Needed: the wheel by which a rubber track turns a pool robot's front roller, 40,000 a year, running wet.

Measure outward from the roller hub's outer face, in mm. The hub has three radial slots, 8.6 long and 7.6 wide, at radius 16, right through its 3 mm floor into free room behind, and between them three 4.3 screw holes at radius 14.5. A bush flange, 18 across, stands 1 proud of it. The fixed axle is 9.8 thick.

The track lies from 12 to 37, its inner face at radius 30. Its cogs are 3.6 high, 7.2 wide at the root, 15 to a turn, and lie from 13.3 to 24. It must not creep toward the roller. A cap closes the outside: flange at 37.5, spigot 46.5 across and 6 deep, and three 7.4 posts that reach in to 1.7, opposite the screw holes, to take the screws.

Each track strand pulls about 50 N. Peak torque is 5.5 N m.

Torque goes through shape, not through the screws. Three hollow 7.5 mm pegs enter the hub's slots with 0.1 mm of play, which also centres the wheel. At peak each carries 5.5 / 0.016 / 3 = 115 N, about 3 MPa of shear over its 35 mm² root.

The track runs on a drum with 15 gaps, 4 mm deep for the 3.6 mm cogs. A 1.4 mm web closes the gaps on the roller's side, 0.4 mm from the cogs, and stops the track from creeping inward. The 11.5 mm between web and hub is a hollow ring with 21 bare teeth outside.

The floor is 2.5 mm thick. It is recessed for the bush flange and has tapered seats for the cap's posts, so the screws clamp hub, wheel and cap as one. The drum's mouth takes the cap's spigot.

ASA is injection moulded in a plain two-part tool, parted at the web.

The model, in CadQuery:

```python
"""Wheel."""

import math
import cadquery as cq

WALL = 2.5  # of the moulded shells
DRAFT = 1  # degrees, on walls
FINE_DRAFT = 0.6  # degrees, on ribs and in bores
ROOT_R = 0.8
CLEAR = 3.9
PEG_R, PEG_D = 16, 7.5  # the wheel's three driving pegs
TIE_R, TIE_D, TIE_SEAT = 14.5, 7.4, 1.7  # between them three screws pass hub and wheel into posts of the cap, which stand in seats of the wheel's floor
BUSH_D = 12
BUSH_FLANGE = 18
BUSH_T = 1
WHEEL_Y = 146.5
STEP_Y = 158
CAP_Y = 184
WHEEL_R, DRUM_R, WHEEL_TEETH, WEB_T = 30, 26, 15, 1.4
BELT_PITCH = 5
BELT_LAND = 0.57
RING_TEETH = 33  # on the rear wheels
BARE_TEETH, BARE_DEPTH = 21, 3.5  # of the ring on the front wheels


def tan(degrees):
    return math.tan(math.radians(degrees))


def outline(points, inset=0):
    """The corners (u, v) of a counterclockwise outline, drawn in by inset."""
    spots, corners = [cq.Vector(*p) for p in points], []
    for last, spot, following in zip(spots[-1:] + spots[:-1], spots, spots[1:] + spots[:1]):
        before, after = (spot - last).normalized(), (following - spot).normalized()
        inward = cq.Vector(0, 0, 1).cross(before + after)
        corner = spot + inward * (inset / (1 + before.dot(after)))
        corners.append((corner.x, corner.y))
    return corners


def prism(points, start, end, draft, inset=0):
    """An outline extruded along z from start to end, narrowing by the draft."""
    return (
        cq.Workplane("XY", origin=(0, 0, start))
        .polyline(outline(points, inset)).close()
        .workplane(offset=end - start)
        .polyline(outline(points, inset + abs(end - start) * tan(draft))).close()
        .loft(ruled=True)
    )


def post(start, end, d, draft=0):
    """A round boss or hole of diameter d at start, narrowing by the draft toward end."""
    base, direction, length = cq.Vector(0, 0, start), cq.Vector(0, 0, end - start), abs(end - start)
    if draft:
        return cq.Solid.makeCone(d / 2, d / 2 - length * tan(draft), length, base, direction)
    return cq.Solid.makeCylinder(d / 2, length, base, direction)


def three(shape, radius, start):
    """Three of a shape around the axis, the first at the angle start."""
    return cq.Workplane("XY").polarArray(radius, start, 360, 3).eachpoint(lambda spot: shape.moved(spot))


RING_R = RING_TEETH * BELT_PITCH / math.tau


def toothed(teeth, shape):
    """An outline with a gap on +x; shape gives half a pitch as (share of the pitch, radius), from the gap outward."""
    run = [*[(-a, r) for a, r in shape[::-1] if a], *shape]
    return [(r * math.cos((k + a) * math.tau / teeth), r * math.sin((k + a) * math.tau / teeth)) for k in range(teeth) for a, r in run]


def wheel_form(ring):
    """The track's wheel, with a toothed ring beside it and three pegs that drive the roller. The web between them keeps the track's cogs on."""
    step, end, root = STEP_Y - WHEEL_Y, CAP_Y - WHEEL_Y - 0.3, min(math.hypot(*p) for p in ring)
    drum = toothed(WHEEL_TEETH, [(0.12, DRUM_R), (0.345, DRUM_R), (0.38, WHEEL_R)])
    drum_bore = cq.Workplane(obj=post(end, step + 2.2, 2 * DRUM_R - 4.8, DRAFT)).faces("<Z").edges().fillet(ROOT_R + 0.2)
    ring_bore = cq.Workplane(obj=post(step + 3, WALL, 2 * (root - 2.2), DRAFT)).faces("<Z").edges().fillet(ROOT_R + 0.2)
    wheel = (
        prism(drum, step + WEB_T, end, FINE_DRAFT, -0.1)
        .union(cq.Workplane(obj=post(step, step + WEB_T, 2 * WHEEL_R + 0.3)))
        .union(prism(ring, step, 0, FINE_DRAFT))
        .cut(drum_bore)
        .cut(ring_bore)
        .cut(cq.Workplane(obj=post(-1, BUSH_T + 0.1, BUSH_FLANGE + 1)))
        .cut(cq.Workplane(obj=post(-1, 5, BUSH_D + 1)))
    )
    wheel = wheel.faces(">Z").edges("%CIRCLE").chamfer(0.5)
    wheel = (
        wheel.union(three(post(0.5, -6, PEG_D, FINE_DRAFT), PEG_R, 0))
        .cut(three(post(WALL + 0.5, -7, PEG_D - 4.2, -FINE_DRAFT), PEG_R, 0))
        .cut(three(post(TIE_SEAT, WALL + 0.1, TIE_D + 0.2, -20), TIE_R, 60))
        .cut(three(post(-1, WALL, CLEAR + 0.4), TIE_R, 60))
    )
    return wheel.faces("<Z").edges().filter(lambda e: e.radius() > 3).chamfer(0.5)


r = RING_R - BELT_LAND

result = wheel_form(toothed(BARE_TEETH, [(0.13, r - BARE_DEPTH), (0.3, r - 2.3), (0.37, r)]))
```
